- Joins a flexible ball hose to the top of a turning sleeve, and clamps a steel yoke there.
- Heights from the sleeve's top face.
- Sleeve: outside 67 mm, bore 55 mm. In it a bearing's outer ring ends at -3 and must not creep out.
- Inside, a fixed spindle of 45 mm ends at +0.5, with a 48.4 mm snap ring up to -1.5. Neither may be touched.
- Yoke: 2 mm sheet with a 46.4 mm hole, underside at +4.5, to be centred here. Four M3 screws on a 61 mm circle pass through both into the sleeve.
- A lid surrounds the joint with a 69 mm hole.
- Hose: soft cuff of 44 mm bore; its bend starts at +12.
- Passage for 40 mm balls: 42 mm.
- Yoke moment 5 N m. One per machine, 3,000 a year.

Four jobs meet on one axis, so one turned ring does them all and keeps them concentric. Aluminium from thick tube is stiff enough for the flange under the yoke, where plastic would creep under the screws.

Downward, a rim of 54.8 mm enters the sleeve by 2.9 mm and stops 0.1 mm above the bearing: it keeps the ring in without squeezing it. Its inside is 51.6 mm, well clear of the snap ring, and the recess ends 0.5 mm above the spindle.

The flange is 67.8 mm across and 4.5 mm thick, which puts the yoke at its height. A 46 mm neck then centres the yoke's hole.

The same 46 mm serves as the barb. It stretches the 44 mm cuff by 4.5%, and a groove of 45 mm, 2.5 mm wide, lets a cable tie pull the cuff in. Above it the nose tapers, so the cuff starts by hand. Above the recess the bore is 42 mm. The outside is painted black, with its seats masked.

CAD program (build123d, mm):

```python
"""Hose spigot. Caps the sleeve, keeps the upper bearing in, centres the yoke and holds the elbow's cuff on a barb. The sleeve's top face lies at z = 837."""

from math import cos, radians, sin, tan
from build123d import *

TOP = Plane.XY
SIDE = Plane.XZ
SHEET = 2
PATH_D = 42  # least bore for the ITTF 40 mm ball
CLEAR = {2: 2.4, 3: 3.4, 4: 4.5, 5: 5.5}
BEARING = (45, 55, 6)
SLEEVE_D = 67
SLEEVE_Z = (801, 837)
SLEEVE_SCREW_R = 30.5
SLEEVE_SCREW_ANGLES = range(45, 360, 90)
YOKE_Z = 841.5
CUFF_BORE = 44
BARB_D = 46
BARB_ROOT = 45
BARB_GROOVE = 2.5
ELBOW_Z = 849


def polar(r, angle, about=(0, 0)):
    return about[0] + r * cos(radians(angle)), about[1] + r * sin(radians(angle))


def shape(*corners):
    """A sketch through corners (x, y), or (x, y, r) where the corner is rounded."""
    points, runs = [Vector(*c[:2]) for c in corners], []
    for k, (corner, p) in enumerate(zip(corners, points)):
        back, on = (points[k - 1] - p).normalized(), (points[(k + 1) % len(points)] - p).normalized()
        r, half = corner[2] if len(corner) > 2 else 0, radians(back.get_angle(on)) / 2
        runs.append([p + back * (r / tan(half)), p + (back + on).normalized() * (r / sin(half) - r), p + on * (r / tan(half))] if r else [p])
    edges = []
    for run, following in zip(runs, runs[1:] + runs[:1]):
        edges += [Edge.make_three_point_arc(*run)] if len(run) > 1 else []
        edges += [Edge.make_line(run[-1], following[0])] if (run[-1] - following[0]).length > 1e-6 else []
    face = Face(Wire(edges))
    return face if face.normal_at().Z > 0 else shape(*corners[::-1])


def spin(profile, plane=TOP, mode=Mode.ADD):
    """Revolves corners (radius, height) about the plane's normal."""
    revolve(plane.location * (SIDE.location * shape(*profile)), Axis(plane.origin, plane.z_dir), mode=mode)


def bosses(places, d, plane, start, end, draft=0, mode=Mode.ADD):
    """Round bosses of diameter d at start."""
    frames = [Plane(plane.from_local_coords((*p, start)), plane.x_dir, plane.z_dir * (1 if end > start else -1)) for p in places]
    h = abs(end - start)
    add([Solid.make_cone(d / 2, d / 2 - h * tan(radians(draft)), h, f) if draft else Solid.make_cylinder(d / 2, h, f) for f in frames], mode=mode)


def holes(places, d, plane, start, end, draft=0):
    bosses(places, d, plane, start, end, draft, Mode.SUBTRACT)


def sleeve_screws():
    return [polar(SLEEVE_SCREW_R, a) for a in SLEEVE_SCREW_ANGLES]


low, r, seat, barb, neck = SLEEVE_Z[1], SLEEVE_D / 2 + 0.4, BEARING[1] / 2 - 0.1, BARB_D / 2, BARB_ROOT / 2
z0, z1 = YOKE_Z + SHEET, YOKE_Z + SHEET + BARB_GROOVE
with BuildPart() as spigot:
    spin([(PATH_D / 2, low + 1), (25.8, low + 1), (25.8, low - 2.9), (seat, low - 2.9), (seat, low), (r, low), (r, YOKE_Z), (barb, YOKE_Z),
          (barb, z0), (neck, z0), (neck, z1), (barb, z1), (barb, z1 + 0.5), (CUFF_BORE / 2 - 0.1, ELBOW_Z), (PATH_D / 2, ELBOW_Z)])
    holes(sleeve_screws(), CLEAR[3], TOP, low, YOKE_Z)

result = spigot.part
```
